Rear half of the case of a hand-held drone controller that hangs from the neck and is also laid on tables. 150 a year.

Origin: centre of the front face, x right, y up, z out of the face, mm.
- Front half: 332 x 164 outside, corners R9, split at z -20, with a lip 1.5 deep on the inner side of its 2 mm wall, standing back 1.1 from the outer face.
- Screws from behind: 2.9 x 9.5 at (±156,46), (±153,-68), (±30,75), biting 7 into the front.
- Battery: 56 x 68 x 19 at (0,15), on tape; it must not slide.
- Two radios 36 x 24 x 6 at (±62,45), on tape.
- Top edge, z -28: M6 bushes at x -121, -64, 68, 124 for a push button, a rod aerial, a mushroom aerial and a toggle switch. The mushroom's head is 36 across, centred on its bush, and begins 39 above the edge.
- Charging socket: M6 bush through the back at (0,-50), standing 3 out.
- Overall depth at most 45.

The case is large, thin and in the customer's hands, so I print it in resin for a smooth face to paint. Walls are 2 mm and the back lies at z -38, which gives the 19 mm battery its depth together with the front half. The ends are rounded by 13 mm where the palms go.

A rebate 1.7 mm deep takes the front's lip, so the faces close before the lip touches bottom. The screws run in 9 mm posts with wells that leave 2.5 mm under the heads; a 9.5 mm screw then bites the 7 mm asked for. Low walls round the battery, 0.3 mm clear a side, take the sliding load off the tape.

On a table the case must clear its charging bush and the mushroom aerial, so two long ribs and two feet lift it. At an even 4 mm they would clear the bush by 1 mm, but the aerial's head reaches z -46, 4 mm past them, and the case would lie on its aerial. Even ribs that cleared the head would be over 8 mm high and make the case more than 46 mm deep. So the two ribs rise evenly from 4 mm at their lower ends to 6.8 mm at their upper ends, 120 mm further up; the feet are 4 mm high. The case lies slightly tilted: under the near edge of the head, 199 mm from the ribs' lower ends, the table is at z -46.6, 0.6 mm clear. The charging bush is 1.6 mm clear. The aerial keeps its place at z -28, and the case is 44.8 mm deep. Five 6.2 mm holes take the bushes. Three panels in the lower edge are sunk by 0.6 mm.

The model, in build123d:

```python
"""Station back."""

from functools import cache
from build123d import *

DOWN = (Align.CENTER, Align.CENTER, Align.MAX)
CUT, KEEP = Mode.SUBTRACT, Mode.INTERSECT
FLIP = Rot(180, 0, 0)
TO_Y = Rot(-90, 0, 0)
CLEAR = {2: 2.4, 2.2: 2.6, 2.5: 2.9, 2.9: 3.3, 3: 3.4, 5: 5.5}
ST_W = 332
ST_H = 164
ST_D = 38
ST_SPLIT = -20
ST_T = 2
RIB_X, RIB, RIB_TOP = 57, (20, 120, 4), 6.8  # two ribs on the back; they rise to their upper ends, and tilt the case clear of the mushroom aerial
ST_FOOT_X, ST_FOOT, ST_PANELS, ST_PANEL_DEPTH = 141, (16, 20), [(0, 64, -27), (-101, 60, -23), (101, 60, -23)], 0.6  # two feet on the back; the middle, width and front of three sunk panels in the lower edge
CREST_Z, START_X, ROD_X, MUSHROOM_X, GEAR_SWITCH_X = -28, -121, -64, 68, 124
ST_SCREWS = [(s * x, y) for x, y in ((156, 46), (153, -68), (30, 75)) for s in (-1, 1)]
ST_PACK = (56, 68, 19)
ST_PACK_Y = 15
CHARGE_AT = (0, -50)
CHARGE = Pos(*CHARGE_AT, -ST_D) * FLIP


def spots(points, z=0, turn=Location()):
    """Places of screws at height z: heads up, or as turned."""
    return [Pos(x, y, z) * turn for x, y in points]


START, ROD, MUSHROOM, GEAR_SWITCH = (Pos(x, ST_H / 2, CREST_Z) * TO_Y for x in (START_X, ROD_X, MUSHROOM_X, GEAR_SWITCH_X))


def drill(places, d, depth):
    with Locations(*places):
        Cylinder(d / 2, depth, align=DOWN, mode=CUT)


def posts(places, d, height):
    with Locations(*places):
        Cylinder(d / 2, height, align=DOWN)


def block(x, y, z, mode=Mode.ADD):
    """A box between two values of each axis."""
    with Locations((sum(x) / 2, sum(y) / 2, sum(z) / 2)):
        Box(abs(x[1] - x[0]), abs(y[1] - y[0]), abs(z[1] - z[0]), mode=mode)


def both(half):
    return -half, half


@cache
def station_skin(wall=0):
    with BuildPart() as case:
        with BuildSketch():
            RectangleRounded(ST_W - 2 * wall, ST_H - 2 * wall, 9 - wall)
        extrude(amount=-ST_D)
        for plane, length, radius in ((Plane.XZ, ST_W, 13), (Plane.YZ, ST_H, 4)):
            with BuildSketch(plane):
                with Locations((0, -ST_D / 2)):
                    RectangleRounded(length - 2 * wall, ST_D - 2 * wall, radius - wall)
            extrude(amount=ST_W, both=True, mode=KEEP)
    return case.part


with BuildPart() as inner:
    posts(spots(ST_SCREWS, ST_SPLIT), 9, ST_D)
    with BuildSketch(Plane.XY.offset(-ST_D)):  # the pack's pocket
        with Locations((0, ST_PACK_Y)):
            Rectangle(ST_PACK[0] + 4, ST_PACK[1] + 4)
            Rectangle(ST_PACK[0] + 0.6, ST_PACK[1] + 0.6, mode=CUT)
    extrude(amount=10)
    add(station_skin(ST_T / 2 + 0.2), mode=KEEP)
with BuildPart() as back:
    add(station_skin())
    add(station_skin(ST_T), mode=CUT)
    block(both(ST_W), both(ST_H), (-ST_D - 1, ST_SPLIT), KEEP)
    add(inner.part)
    for x, (width, length), height in ((RIB_X, RIB[:2], RIB_TOP + 1), (ST_FOOT_X, ST_FOOT, RIB[2])):
        with BuildSketch(Plane.XZ.offset(ST_H / 2 - 4)):
            with Locations((-x, -ST_D), (x, -ST_D)):
                Trapezoid(width, height, 50, rotation=180, align=(Align.CENTER, Align.MIN))
        extrude(amount=-length)
    low, high = 4 - ST_H / 2, 4 - ST_H / 2 + RIB[1]
    with BuildSketch(Plane.YZ):  # cuts the ribs to their slope
        with BuildLine():
            Polyline((low, -ST_D - RIB[2]), (high, -ST_D - RIB_TOP), (high, -ST_D - RIB_TOP - 2), (low, -ST_D - RIB_TOP - 2), close=True)
        make_face()
    extrude(amount=RIB_X + RIB[0], both=True, mode=CUT)
    for x, width, front in ST_PANELS:
        block((x - width / 2, x + width / 2), (-ST_H / 2, ST_PANEL_DEPTH - ST_H / 2), (-ST_D, front), CUT)
    with BuildSketch(Plane.XY.offset(ST_SPLIT)):  # rebate for the lip
        RectangleRounded(ST_W - ST_T + 0.1, ST_H - ST_T + 0.1, 8.1)
        RectangleRounded(ST_W - 2 * ST_T - 0.3, ST_H - 2 * ST_T - 0.3, 9 - ST_T, mode=CUT)
    extrude(amount=-1.7, mode=CUT)
    drill(spots(ST_SCREWS, ST_SPLIT), CLEAR[2.9], 3)
    drill(spots(ST_SCREWS, ST_SPLIT - 2.5), 6.2, ST_D)
    drill([START, ROD, MUSHROOM, GEAR_SWITCH, CHARGE], 6.2, ST_T)

result = back.part
```
